This part ties a UV lamp tower together at its head; 100 a year. Datum: the tower's axis, angles from the rear, R in mm.

- Core below: five M6 screws, R55.5, at 0, ±77.1, ±157.5 degrees
- Eight lamps, R91, at ±19.3, ±57.9, ±96.4, ±135; their caps, up to 25.8 across, sit level with your part and must leave sideways
- Lamp sockets on top: two M3 each, 18 to either side of the lamp
- Cap: four M4 screws from below, R120, at ±38.6, ±115.7; a hand may pull 100 N at one
- Cap's sensors: free 20 wide beyond R100, at 0, ±77.1
- 60 mm fan on top, blowing through: M3, R35.4, at 0, ±90, 180
- Four 14 mm cable grommets for a 4.8 panel, R45, at the cap screws' angles
- Plug holder: M4, 84 in front, 20 to either side

Room: 270 across. Warm air, UV-C.

Everything lies in one plane, so this is a flat laser-cut plate. 5052-H32 aluminium stands the UV-C, and 4.76 mm suits the grommets and gives M3 and M4 enough thread without nuts. The 20 M3 and two M4 holes are tapped right through. It is tumbled, since hands and cables meet its edges.

The lamps decide the outline. Plain holes would mean lifting each lamp out by its full length, so each has a 27 mm notch open to the edge, and leaves sideways after a short lift. Three 20 mm notches clear the sensors. Where notches meet the rim, the corners have 3 mm radii.

The disc is 256 mm across, which leaves 8 mm outside the cap screws' centres. Each of these sits on a tongue between two notches. Where the notches come closest the tongue is 33 mm wide: 100 × 34 / (33 × 4.76² / 6) = 27 MPa, which is low.

A 56 mm hole in the middle lets the fan's air through.

The model, in CadQuery:

```python
"""Top plate, about the tower's axis. The rear is +Y: the brief's 0 degrees is 90 degrees here."""

import math
import cadquery as cq

SIDES = (-1, 1)
PLATE_T = 4.76
CLEAR = {3: 3.4, 4: 4.5, 6: 6.6}  # clearance holes
WIRE_GROMMET = (11, 14, 18, 4.8, 2)
TOP_PLATE_D = 256
LAMPS = 8
LAMP_R = 91
LAMP_HOLE = 27
LAMP_ARC = 270  # the lamps stand round the back and sides; there is none in front
SOCKET_EARS = 36
CORE_PORT_R = 55.5
LUG_R = 120
FAN, FAN_SCREWS, FAN_TURN, WIRE_HOLE_R = (60, 25), 50, 45, 45
SENSOR_NOTCH = (20, 100)
CAP_SOCKET_AT = (0, -84)
CAP_SOCKET_SCREWS = (40, 0)


def polar(radius, angle):
    return radius * math.cos(math.radians(angle)), radius * math.sin(math.radians(angle))


def circle_of(radius, count, start=0):
    return [polar(radius, start + 360 * k / count) for k in range(count)]


def grid(pitch, at=(0, 0)):
    """The corners of a hole pattern; a pitch of 0 leaves a pair."""
    return sorted({(at[0] + a * pitch[0] / 2, at[1] + b * pitch[1] / 2) for a in SIDES for b in SIDES})


LAMP_ANGLES = [90 + LAMP_ARC * (k / (LAMPS - 1) - 0.5) for k in range(LAMPS)]
LAMP_AT = [polar(LAMP_R, angle) for angle in LAMP_ANGLES]
SOCKET_SCREWS = [(x + dx, y + dy) for (x, y), a in zip(LAMP_AT, LAMP_ANGLES) for dx, dy in circle_of(SOCKET_EARS / 2, 2, a + 90)]
FACE_ANGLES = [-90, *LAMP_ANGLES, 270]
CORNER_ANGLES = [(a + b) / 2 for a, b in zip(FACE_ANGLES, FACE_ANGLES[1:])]
BOLT_ANGLES, PAIR_ANGLES = CORNER_ANGLES[::2], CORNER_ANGLES[1::2]  # the second lie amid each pair of lamps
CORE_PORTS = [polar(CORE_PORT_R, angle) for angle in BOLT_ANGLES]
LUGS, WIRE_HOLES = ([polar(r, angle) for angle in PAIR_ANGLES] for r in (LUG_R, WIRE_HOLE_R))
SENSOR_ANGLES = BOLT_ANGLES[1:-1]  # one sensor at the rear and one at each side
FAN_BOLTS = circle_of(FAN_SCREWS / math.sqrt(2), 4, FAN_TURN + 45)
CAP_SOCKET_BOLTS = grid(CAP_SOCKET_SCREWS, CAP_SOCKET_AT)


def notch(angle, radius, width):
    """A slot from the given radius out through the rim."""
    length = 2 * (TOP_PLATE_D / 2 - radius) + width
    return cq.Workplane("XY").center(*polar(TOP_PLATE_D / 2, angle)).slot2D(length, width, angle).extrude(PLATE_T)


# the disc's seam is turned to the rear, where the sensor notch removes it
plate = cq.Workplane("XY").circle(TOP_PLATE_D / 2).extrude(PLATE_T).rotate((0, 0, 0), (0, 0, 1), 90)
for angle in LAMP_ANGLES:  # a lamp leaves sideways through its notch
    plate = plate.cut(notch(angle, LAMP_R, LAMP_HOLE))
for angle in SENSOR_ANGLES:
    plate = plate.cut(notch(angle, SENSOR_NOTCH[1] + SENSOR_NOTCH[0] / 2, SENSOR_NOTCH[0]))

plate = (
    plate.edges("|Z")
    .filter(lambda e: math.hypot(e.Center().x, e.Center().y) > TOP_PLATE_D / 2 - 0.1)
    .fillet(3)
)

for points, diameter in (
    ([(0, 0)], FAN[0] - 4),
    (CORE_PORTS, CLEAR[6]),
    (LUGS, CLEAR[4]),
    (WIRE_HOLES, WIRE_GROMMET[1]),
    ([*SOCKET_SCREWS, *FAN_BOLTS], 3),
    (CAP_SOCKET_BOLTS, 4),
):
    plate = plate.cut(cq.Workplane("XY").pushPoints(points).circle(diameter / 2).extrude(PLATE_T))

result = plate
```
